A gas spring that holds up a machine's lid pushes on an upright lip beside the lid opening. The lip needs backing so that it doesn't twist.

- Bridges the 225 mm between the lip's outer face and the cabinet's side wall, directly under the flat roof sheet. Lip, roof and wall are painted steel, 6, 2 and 2 mm thick, and the joint is permanent. Behind the spring the lip reaches 50 below the roof sheet. A 9 mm hole goes through it there, 36 below the sheet and level with the ball, so the rib's end lies across it.
- The spring pushes down with 600 N on a ball 27 inboard of the lip's outer face.
- A moving drive unit passes below. Its top is 48 under the roof sheet, between 5 and 77 out from the lip.
- One is needed behind each of two springs: 600 a year.

The load tries to roll the lip inward with 600 x 27 = 16.2 N m. A flat rib standing on edge takes that to the side wall as a small force, 16.2 / 0.225 = 72 N.

I cut it by laser from 3 mm DC01, which welds to the sheets around it. It needs no bend. At the lip it is 42 deep, and the stress there is 16,200 / (3 x 42² / 6) = 18 N/mm². The lip's hole breaks the weld near the rib's lower edge. The 31.5 above the hole would alone see 16,200 / (3 x 31.5² / 6) = 33 N/mm², still far below the 140 at which the softest DC01 yields. A deeper rib would soon meet the drive unit, which passes 48 below the roof. Toward the wall the moment fades, so the rib tapers to 18. Its top edge is straight, for a weld along the roof sheet.

The model, in OpenSCAD:

```openscad
// Hood rib. Backs the lip behind the gas spring.
//
// x counts from the cabinet's middle and z from the floor: the lip's outer face is at x = 773,
// the underside of the roof sheet at z = 908. The rib's thickness is centred on y = 0.

$fn = 96;

SHEET = 2;
THICK = 3;
HALF_W = 1000;
OPENING = 767;
TOP_Z = 910;
LIP = 18;
INNER_X = HALF_W - SHEET;
CEILING_Z = TOP_Z - SHEET;
LIP_T = 6;
RIB_H = 42;

module rib() {
    rotate([90, 0, 0])
        linear_extrude(height = THICK, center = true)
            polygon([
                [OPENING + LIP_T, CEILING_Z - RIB_H],
                [INNER_X, CEILING_Z - LIP],
                [INNER_X, CEILING_Z],
                [OPENING + LIP_T, CEILING_Z]
            ]);
}

rib();
```
